A stop counts the turns of a music box's winding arbor and must end its travel, in both directions, after 3 to 3.5 turns. This piece is the counter. It turns on a 2.8 mm pivot, with 1.01 mm of height between its seat and a screw head. The arbor's axis is 6.9 mm from the pivot's and carries a disc of 3.25 mm radius, 0.91 mm thick, with one finger 1.4 mm wide that reaches 4.5 mm out and has 0.5 mm corners. A notch on each side of the finger ends in a shoulder of 0.4 mm radius, centred 2.85 mm from the arbor's axis and 48.6° from the finger. A hand can press a shoulder against this piece with 245 N. It runs greased; 50,000 a year.

The finger should move the counter one step a turn, and the disc's rim should lock it in between. Four arms do this, a quarter turn a step.

Three arms are hollowed to 3.3 mm radius, so the 3.25 mm rim slides past with 0.05 mm clear. The fourth stays full at 4.2 mm. It reaches to 2.7 mm from the arbor's axis, inside the rim, so a shoulder runs into it. Between its two sides the arbor makes three turns and 40°, or 3.11 turns. The push points at the pivot and doesn't turn the star; it bears there with 245 / (2.8 × 0.91) = 96 MPa.

The slots have round floors 2.25 mm from the centre, 0.15 mm beyond the finger's tip, and flare 23° a side to let it in and out. The horns are rounded to 0.3 mm.

The piece is blanked from 0.91 mm C45 strip and hardened against the finger's wear. Its height leaves 0.1 mm of play.

The model, in OpenSCAD:

```openscad
// Star wheel.

$fn = 96;

STUD_D = 2.8;
STOP_T = 0.91;
STAR_X = 6.9;
DISC_R = 3.25;
STAR_R = 4.2;
STAR_ARMS = 4;
HOLLOW_R = DISC_R + 0.05;
HORN_R = 0.3;
// the star's slots are round at the floor, and each side opens by the flare
SLOT_FLOOR = 2.25;
SLOT_R = 0.85;
SLOT_FLARE = 23;

function polar(r, angle) = [r * cos(angle), r * sin(angle)];

apex = SLOT_FLOOR + SLOT_R - SLOT_R / sin(SLOT_FLARE);
slot_end = STAR_X + 1; // past the corners of the blank
slot_half = (slot_end - apex) * tan(SLOT_FLARE);
floor_x = SLOT_FLOOR + SLOT_R - SLOT_R * sin(SLOT_FLARE);
floor_y = SLOT_R * cos(SLOT_FLARE);

module slot() {
    hull() {
        translate([SLOT_FLOOR + SLOT_R, 0])
            circle(r = SLOT_R);
        polygon([
            [floor_x, -floor_y],
            [slot_end, -slot_half],
            [slot_end, slot_half],
            [floor_x, floor_y]
        ]);
    }
}

module hollows() {
    for (k = [1 : STAR_ARMS - 1])
        rotate(360 * k / STAR_ARMS)
            translate([STAR_X, 0])
                circle(r = HOLLOW_R);
}

module blank() {
    steps = $fn / STAR_ARMS;
    polygon(concat(
        // the first arm stays full: it is the stop
        [for (i = [0 : steps]) polar(STAR_R, (i / steps - 0.5) * 360 / STAR_ARMS)],
        [for (k = [0 : STAR_ARMS - 1]) polar(STAR_X, 360 * (k + 0.5) / STAR_ARMS)]
    ));
}

module star() {
    // round the horns
    offset(r = HORN_R)
        offset(delta = -HORN_R)
            difference() {
                blank();
                hollows();
                for (k = [0 : STAR_ARMS - 1])
                    rotate(360 * (k + 0.5) / STAR_ARMS)
                        slot();
            }
}

module bore() {
    circle(r = STUD_D / 2 + 0.05);
}

linear_extrude(height = STOP_T)
    difference() {
        star();
        bore();
    }
```
